Two of the four rotors on a 50 g drone turn clockwise seen from above, and each has to give 21.5 g of thrust at 37,000 rpm from a motor that delivers 0.85 mN·m. The propeller sits on a plain 0.8 mm shaft whose end is 24.9 mm above the floor; the motor's cap ends at 19.6, the struts below reach 21.4 at 20.6 mm from the axis, from where the inboard one climbs to 23.4 at the guard ring, and the ring opens from 42.2 mm across at height 18.2 to 46.4 at 24.8, where the blades must stay inside it. It must survive touching a curtain, and is made 400,000 times a year in a shop that fills blades no thinner than 0.75 mm except near the tip.

Polypropylene is light and bends when a blade touches something. Two blades reach 19.8 mm from the axis and clear the ring by a little over 2 mm at their height. They are up to 6.7 mm wide, with a pitch of 25 mm a turn from a radius of 8 mm outward and less toward the hub.

The sections are cambered, with a round nose and a thin trailing edge. They are 0.75 mm thick from 8 to 18.2 mm out, the least the shop fills there. They thicken to 1.1 mm at the root and thin to 0.4 mm at the tip.

At 37,000 rpm an even blade would see ½ρω²R² = 2.6 MPa. The narrower root sees about 3.5 MPa. The thrust, 0.105 N a blade at a lever of about 13 mm, bends it with 1.4 N·mm, which adds about 3.5 MPa on a section modulus of 0.4 mm³. The 7 MPa in all is still far below the material's strength of about 30 MPa.

The 4 mm hub has a blind bore of 0.75 mm, 4.9 mm deep, and its end sets the height on the shaft. The bore is gauged to ±0.03 mm, so it always grips.

CAD program (build123d, mm):

```python
"""Propeller CW."""

import math
from build123d import *

POD_FLOOR = 2.9
MOTOR_L = 16
SHAFT_D = 0.8
SHAFT_OUT = 6
HUB_GRIP = 0.05
MOTOR_TOP = POD_FLOOR + MOTOR_L
HUB_D, HUB_LOW, HUB_TOP = 4, 20, 25.5
BLADE_Z, BLADE_PITCH = 22.9, 25  # pitch a turn
BLADE = [(1.2, 2.2, 1.1), (3, 3.5, 0.9), (5, 4.9, 0.8), (8, 6.2, 0.75), (11, 6.7, 0.75), (14, 6.5, 0.75),
         (16.5, 5.8, 0.75), (18.2, 4.8, 0.75), (19.3, 3.2, 0.6), (19.8, 1.2, 0.4)]  # radius, width, thickness; the thickness is the least that moulds
AEROFOIL = [(0, 0.3), (0.1, 0.7), (0.25, 0.96), (0.5, 1), (0.8, 1), (0.95, 0.75)]  # shares of the chord, from the trailing edge, and of the thickness


def outline(points, plane=Plane.XY):
    """A polygon; a third number rounds that corner."""
    if sum(a[0] * b[1] - a[1] * b[0] for a, b in zip(points, [*points[1:], points[0]])) < 0:
        points = points[::-1]
    with BuildSketch(plane) as sketch:
        Polygon(*[p[:2] for p in points], align=None)
        for p in points:
            if len(p) > 2:
                fillet(sketch.vertices().sort_by_distance((*p[:2], 0))[0], p[2])
    return sketch.sketch


def turned(points):
    """A profile (radius, z), revolved about z."""
    return Solid.revolve(outline(points, Plane.XZ).face(), 360, Axis.Z).rotate(Axis.Z, 25)


def camber_line(radius, width, hand):
    """Trailing edge, control point and leading edge (x, z) of a blade's section; hand 1 turns clockwise."""
    slope = min(BLADE_PITCH / (2 * math.pi * radius), 0.6)
    return [(hand * share * width, BLADE_Z + share * width * slope + arch * width) for share, arch in ((-0.5, -0.02), (0.12, 0.07), (0.5, -0.02))]


def blade(hand):
    """A cambered aerofoil with a round nose and a thin trailing edge."""
    ahead = [math.sqrt(1 - place) for place, _ in AEROFOIL]
    sections = []
    for radius, width, thick in BLADE:
        line = Edge.make_bezier(*[(x, radius, z) for x, z in camber_line(radius, width, hand)])
        over, under = ([line @ place + Vector(0, 0, way * share * thick / 2 / abs((line % place).X)) for place, share in AEROFOIL] for way in (1, -1))
        skin = Edge.make_spline([*over, line @ 1, *under[::-1]], parameters=[*(-u for u in ahead), 0, *ahead[::-1]])
        sections.append(Wire([skin, Edge.make_line(under[0], over[0])]))
    return Solid.make_loft(sections)


hand = 1

with BuildPart() as prop:
    bore, r, seat = (SHAFT_D - HUB_GRIP) / 2, HUB_D / 2, MOTOR_TOP + SHAFT_OUT  # the shaft's end sets the height
    add(turned([(bore + 0.2, HUB_LOW), (r - 0.25, HUB_LOW), (r, HUB_LOW + 1.2), (r, HUB_TOP, 1.5), (0, HUB_TOP), (0, seat), (bore, seat), (bore, HUB_LOW + 0.3)]))
    with PolarLocations(0, 2):
        add(blade(hand))

result = prop.part
```
